Sound has to pass from a 2 mm hole in a shell to a microphone on a circuit board without leaking into the housing, where a loudspeaker plays. The microphone is 4.72 mm wide, 3.76 mm deep and 1.25 mm high, with its port in the middle of its top. From that middle on the board's surface, the hole is 2 mm up, and the shell's seat, with 0.2 mm of cloth on it, lies 4.0 mm ahead at that height and leans back 12°. Two ribs of a frame come down to 3.4 mm above the board, 2.4 mm either side of the middle. Positions scatter by a few tenths, the car's cabin spans -20 to 70 °C, and 20,000 sets are built a year.

Silicone stays soft over the whole temperature range, so squeeze alone can make the seal. The boot is compression moulded, with a side pin for the sound bore.

Its pocket is 6% smaller than the microphone and stretches over it, so it stays put during assembly. It stands 4 mm high, and the ribs press it down by 0.6 mm, or 15%, onto the board. The front slants with the shell's seat and is moulded 0.5 mm too long, so the cloth squeezes it by that much, which takes up the scatter.

Above the port a chamber rises to 3.2 mm under a 0.8 mm roof, and a 1.8 mm bore leads forward from it. The bore is moulded 2.2 mm up, 0.2 above the shell's hole, because the ribs' squeeze lowers it. Its underside lies at 1.3 mm, only 0.05 mm above the top of the pocket. A chamber that ended 0.5 mm short of the pocket's front would leave a film of that thickness between them, too thin to mould soundly, which could tear off beside the microphone's port. The chamber's front is therefore flush with the pocket's front, so that no film is left; the boot's front wall still seals against the microphone. The body is 7.2 mm wide, so about 1.4 mm of rubber remains on each side of the pocket.

CAD program (CadQuery, mm):

```python
"""Microphone boot."""

import math
import cadquery as cq

BOARD_Z = 5
BOARD_T = 1
BOARD_TOP = BOARD_Z + BOARD_T
MIC_HOLE_Z = 8
MIC_Y, MIC_W, MIC_L, MIC_H = -15, 4.72, 3.76, 1.25  # top-port MEMS
MIC_SEAT_Y = -19.2
MIC_SEAT_LEAN = 12
BOOT_W, BOOT_H, BOOT_REAR, BOOT_BORE = 7.2, 4, -12, 1.8
NOSE_SQUEEZE = 0.5
BOOT_STRETCH, BOOT_BORE_Z = 1.06, MIC_HOLE_Z - BOARD_TOP + 0.2
MESH_T = 0.2
ON_FLOOR = (True, True, False)


def mic_seat_y(z):
    return MIC_SEAT_Y + (z - MIC_HOLE_Z) * math.tan(math.radians(MIC_SEAT_LEAN))


def boot_chamber():
    """The pocket that stretches over the microphone, and the chimney above its port."""
    pocket = cq.Workplane("XY").box(MIC_W / BOOT_STRETCH, MIC_L / BOOT_STRETCH, MIC_H, centered=ON_FLOOR)
    chimney = (
        cq.Workplane("XY", origin=(0, -MIC_L / BOOT_STRETCH / 2, 0))  # flush with the pocket's front, so that no film is left under the bore
        .box(MIC_W - 1.4, (MIC_L / BOOT_STRETCH + MIC_L - 1.2) / 2, BOOT_H - 0.8, centered=(True, False, False))
        .edges("|Z")
        .fillet(0.5)
    )
    return pocket.union(chimney)


nose = lambda z: mic_seat_y(BOARD_TOP + z) + MESH_T - NOSE_SQUEEZE - MIC_Y
boot = (
    cq.Workplane("YZ")
    .polyline([(nose(0), 0), (BOOT_REAR - MIC_Y, 0), (BOOT_REAR - MIC_Y, BOOT_H), (nose(BOOT_H), BOOT_H)])
    .close()
    .extrude(BOOT_W / 2, both=True)
    .edges("not (|X or |Y)")
    .fillet(0.6)
    .cut(boot_chamber())
)
bore = cq.Workplane("XZ", origin=(0, 0, BOOT_BORE_Z)).circle(BOOT_BORE / 2).extrude(BOOT_W)

result = boot.cut(bore)
```
